- Handle cover for the steel lever of a hand winch. The user pumps it with up to 890 N, often in wet gloves.
- Datum: the lever's tip, measured back along the lever.
- The lever is 23 mm round for the first 84 mm, then blends over 12 mm into a section 25 mm wide and 16 mm high.
- Each broad face of the lever has a 5 mm hole, 60 mm back from the tip.
- It must not slide off or turn, and must cover the lever's cut end.
- A hand is about 85 mm broad.
- Mud, oil, sun, −20 to +40 °C.
- 100,000 a year.

A soft cover that holds by its own stretch needs no glue or screw, so I mould it in TPE. The bore narrows from 22.4 to 21.4 mm on the 23 mm lever, which makes it 0.6 mm tight near the mouth and 1.6 mm at the end. Two pips stand about 1 mm into the bore and snap into the lever's holes, which stops both sliding and turning.

The grip is 94 mm long with a 3 mm closed end, so a whole hand fits and the lever's cut end is covered. The mouth opens to 25 mm, because there the lever is already blending into its wider section. With 27.5 mm outside, the wall stays between about 2.2 and 3 mm, even enough to mould well. The mouth flares to 29.5 mm as a stop for the hand. Thirty flutes, 0.3 mm deep, give hold in wet gloves; they run straight along the grip.

The model, in CadQuery:

```python
"""Grip. z runs from its mouth to its closed end; the lever's tip is at z = 91. GRIP_X and PIP_X are measured from the lever's pivot."""

import cadquery as cq

CHANNEL_W = 25
GRIP_X, GRIP_L, GRIP_D, GRIP_FLARE, GRIP_END = 334, 94, 27.5, 29.5, 3
GRIP_BORE, GRIP_BAND, GRIP_FLUTES, FLUTE_R, FLUTE_DEPTH = (22.4, 21.4), (17, 83), 30, 1, 0.3
PIP_X = 365
PIP_R = 2.4
PIP_H = 1.2


def outline(corners):
    """A closed sketch through the corners, each with its radius."""
    points = [c[:2] for c in corners]
    sketch = cq.Sketch().polygon(points + points[:1])
    for x, y, radius in corners:
        if radius:
            corner = cq.selectors.NearestToPointSelector((x, y, 0))
            sketch = sketch.reset().vertices(corner).fillet(radius)
    return sketch.reset()


def turned(profile):
    """An outline of (r, z, radius), revolved about z."""
    return cq.Workplane("XZ").placeSketch(outline(profile)).revolve(360, (0, 0), (0, 1))


def grip_core():
    core = turned([(0, 0, 0), (CHANNEL_W / 2, 0, 0), (GRIP_BORE[0] / 2, 8, 10), (GRIP_BORE[1] / 2, GRIP_L - GRIP_END, 3), (0, GRIP_L - GRIP_END, 0)])
    pips = (
        cq.Workplane("XY", origin=(0, 0, PIP_X - GRIP_X))
        .polarArray(GRIP_BORE[0] / 2 + PIP_R - PIP_H, 0, 360, 2)
        .sphere(PIP_R, combine=False)
    )
    return core.cut(pips)


def grip_body():
    body = turned([(0, 0, 0), (GRIP_FLARE / 2, 0, 0.8), (GRIP_D / 2, 10, 20), (GRIP_D / 2, GRIP_L, 6), (0, GRIP_L, 0)])
    flutes = (
        cq.Workplane("XY", origin=(0, 0, GRIP_BAND[0]))
        .polarArray(GRIP_D / 2 + FLUTE_R - FLUTE_DEPTH, 0, 360, GRIP_FLUTES)
        .circle(FLUTE_R)
        .extrude(GRIP_BAND[1] - GRIP_BAND[0])
    )
    return body.cut(flutes)


result = grip_body().cut(grip_core())
```
